In our cleaning robot two arms, one with a brush and one with a mop, swing out under spring force. A gearmotor must haul each back in, yet leave it free to be pushed home at any time. Design the driven piece between them; 600,000 a year.

Datum: the swing axis and the piece's underside. Angles run anticlockwise from the line to the motor, arm stowed. The motor's pinion has 12 teeth, module 0.8, shift +0.3, 28.8 mm away, and covers at least 0.4 to 3.6 mm of height. The ratio is 5:1. The piece turns on a tube 28.1 mm across, through 45° in one place and 64° in the other. The arm's lever lies above, from 3.6 mm, with a 6 mm round boss hanging to 0.1 mm at 22 mm radius and 212°. Anticlockwise is out. A fixed post meets the piece at full swing. Peak torque 0.68 N m.

The arm may be pushed home at any time, so the sector must touch its lever on one side only. A finger stands anticlockwise of the lever's boss, at 226.5°. Turning back, it hauls the boss in; turning out, it just moves away and the arm's spring follows.

A 5:1 ratio means 60 teeth on the full circle. Only 64° of them ever mesh, so 15 teeth, 90°, are enough for both arms. Their shift of -0.3 suits the pinion's.

It is acetal, which slides on the tube without much grease, and is moulded as one flat piece 3.5 mm thick, just under the lever. The 28.6 mm bore runs loosely on the tube, inside a 34 mm hub.

At 0.68 N m the finger pushes with 31 N. It is 5 mm wide, and 5 mm out from the hub that bends it with 11 MPa. Its round end reaches past the boss to meet the fixed post.

CAD program (build123d, mm):

```python
"""Swing sector. Its finger only hauls the lever in. A spring draws the arm out after it, so an obstacle can push the arm all the way back."""

from math import acos, asin, atan2, cos, degrees, dist, pi, radians, sin, tan
from build123d import *

DRAFT = 1
BACKLASH, SHIFT = 0.14, 0.3  # modules: taken off each tooth; profile shift, plus on pinions and minus on wheels
COARSE = 0.8
SWING_BORE = 28.6
SECTOR_Z = 60
SECTOR_TEETH = 15
SECTOR_T = 3.5
LEVER_ANGLE, LEVER_R, LEVER_BOSS, FINGER_W, FINGER_R = 212, 22, 6, 5, 25  # angles count from the pinion
MOP_SWING = 64


def polar(r, angle, about=(0, 0)):
    return about[0] + r * cos(radians(angle)), about[1] + r * sin(radians(angle))


def heading(a, b):
    return degrees(atan2(b[1] - a[1], b[0] - a[0]))


def disc(d, at=(0, 0)):
    with BuildSketch() as sketch:
        with Locations(tuple(at)):
            Circle(d / 2)
    return sketch.face()


def rect(x0, x1, y0, y1, r=0):
    with BuildSketch() as sketch:
        with Locations(((x0 + x1) / 2, (y0 + y1) / 2)):
            RectangleRounded(abs(x1 - x0), abs(y1 - y0), r) if r else Rectangle(abs(x1 - x0), abs(y1 - y0))
    return sketch.face()


def belt(*wheels):
    """The outline of a band laid anticlockwise round circles (x, y, r); a negative r bends it inward."""
    pairs = list(zip(wheels, wheels[1:] + wheels[:1]))
    normals = [heading(a, b) - degrees(acos((a[2] - b[2]) / dist(a[:2], b[:2]))) for a, b in pairs]
    with BuildSketch() as sketch:
        with BuildLine():
            for (a, b), n, m in zip(pairs, normals, normals[1:] + normals[:1]):
                Line(polar(a[2], n, a), polar(b[2], n, b))
                wrap = (m - n) % 360 - (360 if b[2] < 0 else 0)
                ThreePointArc(*[polar(b[2], n + wrap * k / 2, b) for k in range(3)])
        make_face()
    return sketch.face()


def slot(a, b, width):
    return belt((*a, width / 2), (*b, width / 2))


def merged(*outlines, less=(), within=None, r=0):
    """Outlines added up, less others, kept within another, with their sharp corners rounded."""
    with BuildSketch() as sketch:
        add(list(outlines))
        if less:
            add(list(less), mode=Mode.SUBTRACT)
        if within:
            add(within, mode=Mode.INTERSECT)
        if r:
            turn = lambda v: [e.tangent_at(0 if (e @ 0 - Vector(v)).length < 1e-4 else 1) for e in sketch.edges() if min((e @ t - Vector(v)).length for t in (0, 1)) < 1e-4]
            fillet([v for v in sketch.vertices() if len(t := turn(v)) == 2 and abs(t[0].dot(t[1])) < 0.999], r)
    return sketch.face()


def teeth(module, count, shift=0.0, only=None):
    """Involute teeth of 20 degrees, the first along +x; only: a sector of so many teeth about +x."""
    pitch = module * count / 2
    base, root, tip = pitch * cos(radians(20)), pitch - module * (1.25 - shift), pitch + module * (1 + shift)
    involute = lambda r: degrees(tan(a := acos(base / r)) - a)
    half = lambda r: degrees((module * (pi / 2 + 2 * shift * tan(radians(20))) - BACKLASH * module) / (2 * pitch)) + involute(pitch) - involute(max(r, base))
    flank = (start := max(root, base), (start + tip) / 2, tip)
    step = 360 / count
    middles = [k * step for k in range(count)] if only is None else [(k - (only - 1) / 2) * step for k in range(only)]
    with BuildSketch() as sketch:
        edges = []
        for a in middles:
            for side in (-1, 1):
                edges.append(Edge.make_three_point_arc(*[polar(r, a + side * half(r)) for r in flank]))
                if root < base:
                    edges.append(Edge.make_line(polar(root, a + side * half(root)), polar(base, a + side * half(base))))
            edges.append(Edge.make_line(polar(tip, a - half(tip)), polar(tip, a + half(tip))))
            if only is None or a != middles[-1]:
                edges.append(Edge.make_line(polar(root, a + half(root)), polar(root, a + step - half(root))))
        if only:
            edges += [Edge.make_line((0, 0), polar(root, side * (middles[-1] + half(root)))) for side in (-1, 1)]
        make_face(edges)
    return sketch.face()


def prism(outline, z0, z1, taper=DRAFT, on=Plane.XY, end=0, root=0):
    """The outline at z0, drawn to z1 and narrowing by the taper on the way. end rounds its far edge; root is its fillet to the face that it stands on."""
    way = (0, 0, 1 if z1 > z0 else -1)
    with BuildPart() as block:
        extrude(outline, amount=abs(z1 - z0), dir=way)
        if taper:
            draft([face for face in block.faces() if abs(face.normal_at().Z) < 0.5], Plane((0, 0, 0), z_dir=way), taper)
        if end:
            fillet(block.faces().sort_by(Axis((0, 0, 0), way))[-1].edges(), end)
        if root:
            extrude(rect(-200, 200, -200, 200), amount=-1, dir=way)
            fillet(block.faces().sort_by(Axis((0, 0, 0), way)).filter_by(Plane.XY)[1].inner_wires()[0].edges(), root)
            split(bisect_by=Plane((0, 0, 0), z_dir=way))
    return on.location * Pos(0, 0, z0) * block.part


def pad(outlines, z0, z1, taper=DRAFT, on=Plane.XY, mode=Mode.ADD, **radii):
    add([prism(o, z0, z1, taper, on, **radii) for o in (outlines if isinstance(outlines, list) else [outlines])], mode=mode)


def pocket(outlines, z0, z1, taper=DRAFT, on=Plane.XY, **radii):
    pad(outlines, z0, z1, taper, on, Mode.SUBTRACT, **radii)


def holes(places, d, z0, z1, taper=0, on=Plane.XY, **radii):
    pocket([disc(d, at) for at in places], z0, z1, taper, on, **radii)


def at_place(place, outline):
    """An outline moved to (x, y, heading)."""
    return Pos(*place[:2]) * Rot(0, 0, place[2]) * outline


SECTOR_MIDDLE = -MOP_SWING / 2
FINGER_ANGLE = LEVER_ANGLE + degrees(asin((LEVER_BOSS + FINGER_W) / 2 / LEVER_R))

with BuildPart() as part:
    pad(at_place((0, 0, SECTOR_MIDDLE), teeth(COARSE, SECTOR_Z, -SHIFT, only=SECTOR_TEETH)), 0, SECTOR_T, 0)
    pad(merged(disc(34), slot(polar(15, FINGER_ANGLE), polar(FINGER_R, FINGER_ANGLE), FINGER_W), r=1), 0, SECTOR_T, 0)
    holes([(0, 0)], SWING_BORE, 0, SECTOR_T)

result = part.part
```
